In a biosafety cabinet, exhaust air rises through a filter under the roof. This part feeds that filter from below and carries it during a filter change.

Positions are from the filter's centre and the lower face of its gasket:

- Filter: 762 x 457 mm and 4.2 kg, with a 20 mm wide foam gasket round its edge.
- Inlet: a round collar, 220 mm outside and 217.6 mm inside, joins from below, 100 mm left of centre.
- Pressure tap: M5, 60 mm right of centre and 180 mm toward the front.
- Clamps push up under both short ends.
- Depth: at most 70 mm, to leave room for the duct joint.
- Air: 0.11 m³/s, spread over the whole filter.
- Pressure: up to 500 Pa, which is 500 x 0.722 x 0.417 = 150 N on the floor. Joints must be airtight.
- One per cabinet, 1,000 a year.

The filter needs a flat sealing rim and an airtight space below it. I fold a pan from 1.2 mm DC01 and weld its corners shut. It stays out of the washed chamber, so powder-coated plain steel is enough.

The pan is 722 x 417 mm, with lips turned outward by 20 mm. They match the gasket's width and the filter's 762 x 457 mm outline. The same lips carry the filter while it is fitted, and give the clamps something to push on.

Depth is 60 mm, or 58.8 mm inside. Air spreading sideways from the inlet then has π x 0.218 x 0.059 = 0.040 m², slightly more than the inlet's 0.037 m². A much shallower pan would throttle the flow there.

The 217.6 mm inlet hole matches the collar's bore, so no edge stands in the stream. A 6.4 mm hole takes a press-in M5 nut for the pressure tap, because 1.2 mm sheet is too thin for a useful thread.

CAD program (build123d, mm):

```python
"""Exhaust tray, drawn upside down: the underside of its floor is on z = 0, the lips meet the gasket at z = -60, and +y is toward the cabinet's front."""

from itertools import pairwise
from math import cos, degrees, radians, sin, tan
from build123d import *

THIN = 1.2
CLINCH = {3: 4.2, 4: 5.4, 5: 6.4, 6: 8.7}  # holes for self-clinching nuts
SEAM = 0.2
HEIGHT = 1405
BASE = 630
TOP = BASE + HEIGHT
DECK_Z = 1395
EXHAUST = (762, 457)
FILTER_H = 69
FILTER_RIM = 20
GASKET_SET = 4
PLENUM_H = 90
EXHAUST_TRAY_H = 60
RISER_H = 180
RISER_X = -140
COLLAR_D = 220
EXHAUST_AT = (-40, -260)


def above(spot, height):
    return spot * Pos(0, 0, height)


DECK, ROOF = Pos(0, -335, DECK_Z), Location((*EXHAUST_AT, TOP - 2 * THIN), (180, 0, 0))
STACK = FILTER_H + 2 * GASKET_SET
PLENUM = above(DECK, STACK + PLENUM_H)
EXHAUST_TRAY = above(ROOF, STACK + EXHAUST_TRAY_H)
RISER = PLENUM * Pos(RISER_X)
SPIGOTS = [Pos(RISER_X, EXHAUST_AT[1], RISER.position.Z + RISER_H), EXHAUST_TRAY * Pos(RISER_X - EXHAUST_AT[0])]
NIPPLES = [PLENUM * Pos(110, -190), EXHAUST_TRAY * Pos(60, 180), DECK * Pos(478, -235), ROOF * Pos(300, -238)]  # before the two filters, then after them


def section(t, *corners, radius=None):
    """Section of a folded strip, from the corners of its outer face, anticlockwise."""
    outer = [Vector(corner) for corner in corners]
    left = [(b - a).normalized().rotate(Axis.Z, 90) for a, b in pairwise(outer)]
    inner = [p + (u + v) * t / (1 + u.dot(v)) for p, u, v in zip(outer, left[:1] + left, left + left[-1:])]
    with BuildSketch() as strip:
        with BuildLine():
            for points, face in ((outer, 1), (inner, -1)):
                here = points[0]
                for corner, u, v in zip(points[1:], left, left[1:]):
                    turn = 1 if u.cross(v).Z > 0 else -1
                    r = turn * ((radius or t) + t / 2) + face * t / 2
                    centre = corner + (u + v) * r / (1 + u.dot(v))
                    if here != centre - u * r:
                        Line(here, centre - u * r)
                    here = RadiusArc(centre - u * r, centre - v * r, -r) @ 1
                Line(here, points[-1])
            for end in (0, -1):
                Line(outer[end], inner[end])
        make_face()
    return strip.sketch


def wall(length, angle=90, lip=0):
    return length, radians(angle), lip


def oblong(x, y):
    return [(-x / 2, -y / 2), (x / 2, -y / 2), (x / 2, y / 2), (-x / 2, y / 2)]


def pan(t, outline, walls):
    """A floor on z = 0 with a wall folded up from each edge; the corners are relieved and close for welding."""
    corners = [Vector(corner) for corner in outline]
    along = [(b - a).normalized() for a, b in pairwise(corners + corners[:1])]
    out = [u.rotate(Axis.Z, -90) for u in along]
    setback = [2 * t * tan(angle / 2) for _, angle, _ in walls]
    floor = [corners[k] + (along[k] * setback[k - 1] - along[k - 1] * setback[k]) / along[k - 1].cross(along[k]).Z for k in range(4)]
    inner = [Plane(corners[k], z_dir=Vector(0, 0, cos(a)) - out[k] * sin(a)).offset(t + SEAM) for k, (_, a, _) in enumerate(walls)]
    with BuildPart() as folded:
        with BuildSketch():
            Polygon(*floor, align=None)
        extrude(amount=t)
        for k, (length, angle, lip) in enumerate(walls):
            if not length:
                continue
            span, up = (floor[k - 3] - floor[k]).length, Vector(cos(angle), sin(angle))
            plane = Plane((floor[k] + floor[k - 3]) / 2 + out[k] * setback[k], out[k], -along[k])
            top = [(0, length - t), (lip, length - t)] if lip else [up * length]
            with BuildPart():
                with BuildSketch(plane):
                    add(section(t, (-setback[k], 0), (0, 0), *top))
                extrude(amount=span / 2, both=True)
                with BuildSketch(plane), Locations(Location(up * (setback[k] + t), degrees(angle))):  # above the relief it runs on to its neighbours
                    Rectangle(length - setback[k] - (3 * t if lip else t), t, align=Align.MIN)
                extrude(amount=span / 2 + length, both=True)
                split(bisect_by=inner[k - 1] if walls[k - 1][0] else Plane(floor[k], z_dir=along[k]))
                split(bisect_by=inner[k - 3] if walls[k - 3][0] else Plane(floor[k - 3], z_dir=-along[k]))
            if lip:  # the long lips fill the corners
                with BuildSketch(plane), Locations((t, length - t)):
                    Rectangle(lip - t, t, align=Align.MIN)
                extrude(amount=span / 2 + 2 * t + (t - SEAM if k % 2 else lip), both=True)
    return folded.part


def lid(t, size, walls):
    """An oblong pan with its outer face on z = 0 and its walls down."""
    return pan(t, oblong(*size), walls).mirror(Plane.XY)


def pierce(place, spots, d, depth=4):
    """Holes in the piece being built, which stands at place."""
    with Locations(*[place.inverse() * spot for spot in spots]):
        Cylinder(d / 2, 2 * depth, mode=Mode.SUBTRACT)


def inset(size, rim):
    return size[0] - 2 * rim, size[1] - 2 * rim


def filter_pan(place, size, height):
    with BuildPart() as part:
        add(lid(THIN, inset(size, FILTER_RIM), 4 * [wall(height, lip=FILTER_RIM)]))
        pierce(place, NIPPLES, CLINCH[5])
    return part.part


with BuildPart() as part:
    add(filter_pan(EXHAUST_TRAY, EXHAUST, EXHAUST_TRAY_H))
    pierce(EXHAUST_TRAY, SPIGOTS, COLLAR_D - 2 * THIN)

result = part.part
```
